- A ball screw's free end runs inside a hollow steel rod. This part keeps the two from touching.
- Datum: the shoulder where the screw steps from 20 mm down to a 12 mm journal, 13 mm long. A circlip groove starts 10.2 mm from the shoulder.
- The rod's bore is 24 mm. It slides over the part at up to 500 mm/s while the screw turns at 3,000 rpm.
- The rod is closed at its front, so all air that its bore displaces, 226 cm³/s, must get past.
- Side load: no more than the screw's weight, 10 N.
- The rod is pushed on over the part from the front.
- Made 400 times a year.

The part rubs on steel both inside and outside with little grease, at a very small load. Acetal suits that and does not scratch the rod.

It is turned to 23.6 mm, which leaves 0.2 mm a side in the rod, against 2 mm between bare screw and rod. The bore is 12.1 mm, so the ring floats on the journal and may turn or stand still. At 10 mm long it fits between shoulder and circlip with a little end play.

Four flutes, cut 1.5 mm deep into the rim with a 6 mm round form, let the air through. They open about 20 mm² in all, so 226 cm³/s passes at some 11 m/s. Without them the ring would act as a leaky piston. The front edge has a 0.8 mm chamfer to guide the rod on.

The part in OpenSCAD (millimetres):

```openscad
// Tip support 75. z = 0 is its front face, next to the circlip; z runs back toward the screw's shoulder.

$fn = 96;

edge = 0.5;  // broken edges and lead-ins
rod_lead_in = 0.8;  // chamfer on the front edge, guides the rod on

rod_bore = 24;
tip = 12;
support_length = 10;
support_flute = 6;

support = rod_bore - 0.4;
bore = tip + 0.1;
eps = 0.01;

module half_section() {
    polygon([
        [bore / 2, edge],
        [bore / 2 + edge, 0],
        [support / 2 - rod_lead_in, 0],
        [support / 2, rod_lead_in],
        [support / 2, support_length - edge],
        [support / 2 - edge, support_length],
        [bore / 2 + edge, support_length],
        [bore / 2, support_length - edge]
    ]);
}

difference() {
    rotate_extrude() half_section();
    for (a = [45, 135, 225, 315])  // air passes here
        rotate([0, 0, a])
            translate([support / 2 + support_flute / 4, 0, -eps])
                cylinder(d = support_flute, h = support_length + 2 * eps);
}
```
